Two bearings carry the hand-chain shaft of a beam trolley, one in each end of a steel tube; that makes 3,000 a year, all alike. Take the tube's end face as datum.

The tube's bore is 21 mm, and its end is 26 mm across at the smaller end. The shaft's journal is 17.88 mm, ground. A steel or iron face turns against each bearing, 2.5 mm beyond the tube's end with the shaft in mid-play; the smaller of the two is solid out to 25.2 mm. The shaft needs 1 mm of end play in all. At one end a grease hole opens into the bore, its near edge 15.7 mm deep.

The shaft turns slowly, by hand. In a stall the radial load may reach 3.4 kN. Grease is seldom renewed.

Slow turning, little grease and some dust suit phosphor bronze, turned from bar. A rolling bearing would not fit in the 1.5 mm between journal and tube.

The body is 15 mm long, which stops just short of the grease hole. On the 18 mm bore that gives 3,400 N / (18 x 15) = 12.6 MPa in a stall, modest for bronze at hand speed.

The outside is 21.06 mm, a press fit in the tube. Pressing closes the bore by about 0.04 mm, so it is made 18.00 and leaves 0.08 mm of running clearance.

A flange takes the end thrust. It is 2 mm thick, which leaves 0.5 mm at each end and so the 1 mm of play. At 24 mm across it stays inside both the tube's end and the solid face that turns against it. The entering edges are chamfered 0.5 mm.

The part in CadQuery (millimetres):

```python
"""Bush."""

import cadquery as cq

TUBE_BORE = 21
SHAFT_D = 18
BUSH_L, BUSH_FLANGE_D, BUSH_FLANGE_T = 15, 24, 2
BUSH_TIGHT = 0.06
BREAK = 0.5

bush = (
    cq.Workplane("XY", origin=(0, 0, -BUSH_FLANGE_T))
    .circle(BUSH_FLANGE_D / 2)
    .extrude(BUSH_FLANGE_T)
    .faces(">Z")
    .workplane()
    .circle((TUBE_BORE + BUSH_TIGHT) / 2)
    .extrude(BUSH_L)
    .faces(">Z")
    .workplane()
    .hole(SHAFT_D)
)
bush = bush.faces(">Z").edges().chamfer(BREAK)
bush = bush.faces("<Z").edges(cq.selectors.RadiusNthSelector(0)).chamfer(BREAK)

result = bush
```
